Closes the rear of a standing swivel housing and shuts in a turning slip ring. Distances run rearward from the housing's rear face.

- Housing: 82 mm across flats, 90 across corners, with a rebate 67 × 1.2 deep for centring.
- Four M5 screws come from the housing at radius 39, at 30, 150, 210 and 330 degrees, and reach 8 mm in. Four M5 screws of a rotation stop pass through at 60, 120, 240 and 300 degrees.
- Turning inside: a collar 63 mm in diameter to 0.95, then rings of 59 mm to 13.2.
- A lip seal 58 mm outside, 4 wide, runs on a 50 mm rim behind the rings.
- The robot's wrist face lies at 17.95; end play is 0.15 either way.
- On the 180 degree side, a brush comb 22.4 wide and 13.92 long must reach the rings and be located endwise. A cover sits on the flat, 41 from the axis, with two M3 screws at 13, 15 either side of centre.
- 400 a year, workshop dust.

The plate has to be a lid, a seal seat and a mount for the cover, so it is milled in one piece from aluminium.

A pilot of 66.85 × 1 enters the rebate. The plate is only 2 mm thick where the stop's screws pass. The hub behind it ends at 17.5 mm, which leaves 0.45 mm to the wrist, or 0.3 mm with the end play taken up. Its 64 mm bore clears the collar, and the last 3.5 mm narrows to 58 mm for the lip seal.

The four housing screws need thread. Two go into a pad that is flush with the housing's flat. The other two go into a lug opposite, 7.5 mm thick, which is 1.5 diameters of M5. The pad also takes the cover's M3 screws.

A gate 23 mm wide and 14 mm long is cut through the pad for the comb. It stops where the seal seat begins, so the hub's end stays a closed ring.

CAD program (FreeCAD, mm):

```python
"""Rear plate. Origin on the housing's rear face, z forward: distances rearward are negative."""

import math

import FreeCAD as App
import Part
from FreeCAD import Vector

EDGE = 0.3  # tolerance for finding the edges to fillet
PLATE_T = 9
HOUSING_D, FLAT, HOUSING_L, END_PLAY = 90, 41, 52, 0.15
CORNER_R = 39
CORNERS = (30, 60, 120, 150, 210, 240, 300, 330)
REAR_SCREWS = (30, 150, 210, 330)  # M5 into the rear plate
STOP_HOLE, STOP_HOLES = 5.5, [a for a in CORNERS if a not in REAR_SCREWS]  # the upper and lower pairs take the rotation stop
REBATE_D = 67
REAR_T = 2
PILOT_L, PILOT_PLAY = 1, 0.15  # enters the housing's rebate
HUB_D, HUB_BORE, HUB_L, HUB_FILLET = 68, 64, 17.5, 5.5  # encloses the slip ring
LIP_SEAL_D = 58
PAD_W, GATE_W, GATE_L = 49, 23, 14  # a pad, flush with the housing's flat, carries the cover and locates the comb
LUG_T = 7.5
LUG_INSET = 2.2
REAR_HOLE = 10.5
PLUG_DEPTH, COVER_THREAD = 40, 7.5  # from the housing's front face; tapped depth in housing and pad
PAD_TAPS = [(-15, -25), (15, -25)]
HOUSING_Z = -PLATE_T - END_PLAY
REAR_Z = HOUSING_Z - HOUSING_L
PLUG_Z = HOUSING_Z - PLUG_DEPTH


def polar(r, angle):
    return r * math.cos(math.radians(angle)), r * math.sin(math.radians(angle))


def around(r, angles, z=0):
    return [Vector(*polar(r, a), z) for a in angles]


def drill(d, depth, position, direction):
    """A blind hole of full diameter to depth, with the drill's point."""
    hole = Part.makeCylinder(d / 2, depth, position, direction)
    point = Part.makeCone(d / 2, 0, d / 2 / math.tan(math.radians(59)), position + direction * depth, direction)
    return hole.fuse(point)


def outline(length, inset=0):
    half = FLAT - inset
    disc = Part.makeCylinder(HOUSING_D / 2 - inset, length, Vector(0, 0, -length))
    return disc.common(Part.makeBox(2 * half, 2 * half, length, Vector(-half, -half, -length)))


def hub_outline(length, lug=False):
    """The hub with the cover's pad, and near the plate also with the lug opposite."""
    hub = Part.makeCylinder(HUB_D / 2, length, Vector(0, 0, -length))
    pad = Part.makeBox(FLAT, PAD_W, length, Vector(-FLAT, -PAD_W / 2, -length))
    hub = hub.fuse(outline(length).common(pad))
    if lug:
        opposite = Part.makeBox(FLAT, PAD_W, length, Vector(0, -PAD_W / 2, -length))
        hub = hub.fuse(outline(length, LUG_INSET).common(opposite))
    hub = hub.removeSplitter()
    # upright edges where the pad and the lug meet the hub
    corners = [
        e for e in hub.Edges
        if abs(e.CenterOfMass.z + length / 2) < EDGE
        and abs(abs(e.CenterOfMass.y) - PAD_W / 2) < EDGE
        and abs(e.CenterOfMass.x) < HUB_D / 2
    ]
    return hub.makeFillet(HUB_FILLET, corners)


plate = outline(REAR_T)
plate = plate.fuse(hub_outline(LUG_T, lug=True)).removeSplitter()
plate = plate.fuse(hub_outline(HUB_L)).removeSplitter()
plate = plate.fuse(Part.makeCylinder((REBATE_D - PILOT_PLAY) / 2, PILOT_L)).removeSplitter()

plate = plate.cut(Part.makeCylinder(LIP_SEAL_D / 2, HUB_L + PILOT_L, Vector(0, 0, -HUB_L)))
plate = plate.cut(Part.makeCylinder(HUB_BORE / 2, PILOT_L + GATE_L, Vector(0, 0, -GATE_L)))
plate = plate.cut(Part.makeBox(FLAT, GATE_W, PILOT_L + GATE_L, Vector(-1.5 * FLAT, -GATE_W / 2, -GATE_L)))

for p in around(CORNER_R, STOP_HOLES, -HUB_L):
    plate = plate.cut(Part.makeCylinder(STOP_HOLE / 2, HUB_L + PILOT_L, p))
for p in around(CORNER_R, REAR_SCREWS):
    plate = plate.cut(drill(5, REAR_HOLE, p, Vector(0, 0, -1)))  # M5
for x, y in PAD_TAPS:
    plate = plate.cut(drill(3, COVER_THREAD + 1, Vector(-FLAT, x, y + PLUG_Z - REAR_Z), Vector(1, 0, 0)))  # M3

result = plate.removeSplitter()
Part.show(result)
```
